A tracked robot carries a battery pack in a box on each flank, and this part closes the box and guards the pack against stones and knocks. The box's face is 392 × 119 mm with an opening of 358 × 85 mm; measured from its centre, M3 nuts sit behind it at x = ±50 and ±170, y = ±48.5 mm. Around that centre there is room for 440 mm of length, 64 mm downward and 80 mm upward, and a moving arm passes 32 mm outside the face, so nothing may stand out more than 25 mm. The pack has its own sealed case, so the part need not be watertight, but every gram on the robot counts; 200 are needed a year.

The panel must be stiff over a 358 mm opening and still light. A plain 4 mm aluminium plate of 394 × 121 mm would weigh 39.4 × 12.1 × 0.4 × 2.7 = 515 g. I keep the 4 mm only where it stiffens and mill the fields between down to a 1.2 mm floor.

What remains is a rim, a rib along each centre line and a diamond of ribs near each end, so no thin field spans the whole opening. The centre ribs are 4 mm wide. Field corners have a 2.6 mm radius, which a 5 mm cutter leaves without extra passes.

The eight 3.4 mm screw holes lie in the sunk fields. An M3 button head is 1.65 mm high and the fields are 2.8 mm deep, so passing debris meets the ribs and not the heads.

The blank is laser-cut from 6061-T6 plate, and one milling set-up from the outside does the rest.

CAD program (CadQuery, mm):

```python
"""Side panel."""

import cadquery as cq

POD_L = 394
POD_H = 121
PANEL_T = 4
PANEL_FLOOR = 1.2
PANEL_SCREWS = [(x, y) for x in (-170, -50, 50, 170) for y in (-48.5, 48.5)]
CLEAR = {3: 3.4, 4: 4.5, 5: 5.5, 6: 6.6, 8: 9, 10: 11}


def diamond_points(r):
    return [(r, 0), (0, r), (-r, 0), (0, -r), (r, 0)]


half, high, diamond, rib = POD_L / 2 - 5, POD_H / 2 - 7, 51, 4

fields = (
    cq.Sketch()
    .rect(2 * half, 2 * high)
    .push([(diamond - half, 0), (half - diamond, 0)])
    .polygon(diamond_points(diamond + 4), mode="s")
    .polygon(diamond_points(diamond - 2))
    .reset()
    .rect(POD_L, rib, mode="s")
    .rect(rib, POD_H, mode="s")
    .reset()
    .vertices()
    .fillet(2.6)
    .reset()
)

panel = (
    cq.Workplane("XY")
    .box(POD_L, POD_H, PANEL_T, centered=(True, True, False))
    .edges("|Z")
    .fillet(3)
    .faces(">Z")
    .workplane(origin=(0, 0, PANEL_T))
    .placeSketch(fields)
    .cutBlind(PANEL_FLOOR - PANEL_T)
    .pushPoints(PANEL_SCREWS)
    .hole(CLEAR[3])
)

result = panel
```
